- Carries a robot arm on a welded frame that isn't machined; it must give the foot a true face.
- Datum: the arm's base axis.
- Arm foot: 190 mm square, 16 mm thick, four M10 × 30 screws on a 160 mm square, two 6 mm dowels at (82, ±58). Behind it the arm's hollow motor box, 106 mm wide, stands on the same face out to y 182.
- Frame: two tubes 50.8 mm wide at x ±110, with M8 threads at y −60 and 165 and a levelling shim at each.
- These must come out downward past the seat: a motor on a plate of 83 mm diameter, centred at y 125; and a round case of 158 mm on the axis, with four lugs on the diagonals that reach 86 mm out.
- A sheet cover closes the opening from below with M6 screws at x ±57, y −80 and 154.
- Load: 39 kg and 344 N m of tilt in any direction.
- 200 a year.

A steel plate, laser cut and then faced on both sides, gives the true surface that the frame lacks. Shims do the levelling.

The openings come first. A window 96 mm wide, reaching to y 173, lets the motor plate out with 6 mm to spare. The round case needs 162 mm. I make that a square with corners of R62, which clears the lugs by nearly 3 mm and leaves metal for the foot bolts.

Beside the case each strip is then only 44 mm wide, and this sets the thickness. The tilt puts 1,075 N on each bolt and bends a strip with about 46 N m. At 18 mm that gives 19 MPa, and a diagonal tilt with the arm's weight about 25 beside a dowel hole: low, as it should be under a measuring arm.

The same 18 mm gives an M10 × 30 screw 14 mm of thread. The dowel holes are reamed 12 mm deep. Overall the plate is 250 × 295 mm.

The model, in CadQuery:

```python
"""Arm seat."""

import math
import cadquery as cq

CLEAR = {3: 3.4, 4: 4.5, 5: 5.5, 6: 6.6, 8: 9, 10: 11}
FOOT_BOLTS = 160
FOOT_DOWELS = [(82, -58), (82, 58)]
SEAT_T = 18
ARM_SEAT = (250, 295, 10, (0, 42.5))
SEAT_WINDOWS = [(96, 223, 20, (0, 61.5)), (162, 162, 62)]  # for the motor and for the round case
SEAT_COVER_BOLTS = (114, 234, (0, 37))
BEARERS_X = (-110, 110)
ARM_SEAT_Y = (-60, 165)


def corners(x, y, at=(0, 0)):
    return [(at[0] + i * x / 2, at[1] + j * y / 2) for i, j in ((-1, -1), (1, -1), (1, 1), (-1, 1))]


def panel(width, height, radius, at=(0, 0)):
    return (
        cq.Workplane("XY", origin=(*at, 0))
        .rect(width, height)
        .extrude(SEAT_T)
        .edges("|Z")
        .fillet(radius)
    )


REAM_STOCK = 0.2


def drill_point(d):
    return d / 2 / math.tan(math.radians(59))


def reamed(d, top, bottom):
    """The solid that a reamed hole takes away."""
    drill = d - REAM_STOCK
    return (
        cq.Workplane("XZ")
        .polyline([
            (0, bottom - 0.6 - drill_point(drill)),
            (drill / 2, bottom - 0.6),
            (drill / 2, bottom),
            (d / 2, bottom),
            (d / 2, top),
            (0, top),
        ])
        .close()
        .revolve(360, (0, 0, 0), (0, 1, 0))
    )


SEAT_COVER_SCREWS = corners(*SEAT_COVER_BOLTS)
ARM_SEAT_SCREWS = [(x, y) for x in BEARERS_X for y in ARM_SEAT_Y]

piece = panel(*ARM_SEAT)
for window in SEAT_WINDOWS:
    piece = piece.cut(panel(*window))

piece = (
    piece.faces(">Z").workplane(origin=(0, 0, SEAT_T))
    .pushPoints(corners(FOOT_BOLTS, FOOT_BOLTS)).hole(10)  # foot bolts, M10
    .pushPoints(SEAT_COVER_SCREWS).hole(6)  # cover screws, M6
    .pushPoints(ARM_SEAT_SCREWS).hole(CLEAR[8])  # frame screws
)

dowel = reamed(6, SEAT_T, SEAT_T - 12)
for x, y in FOOT_DOWELS:
    piece = piece.cut(dowel.translate((x, y, 0)))

result = piece
```
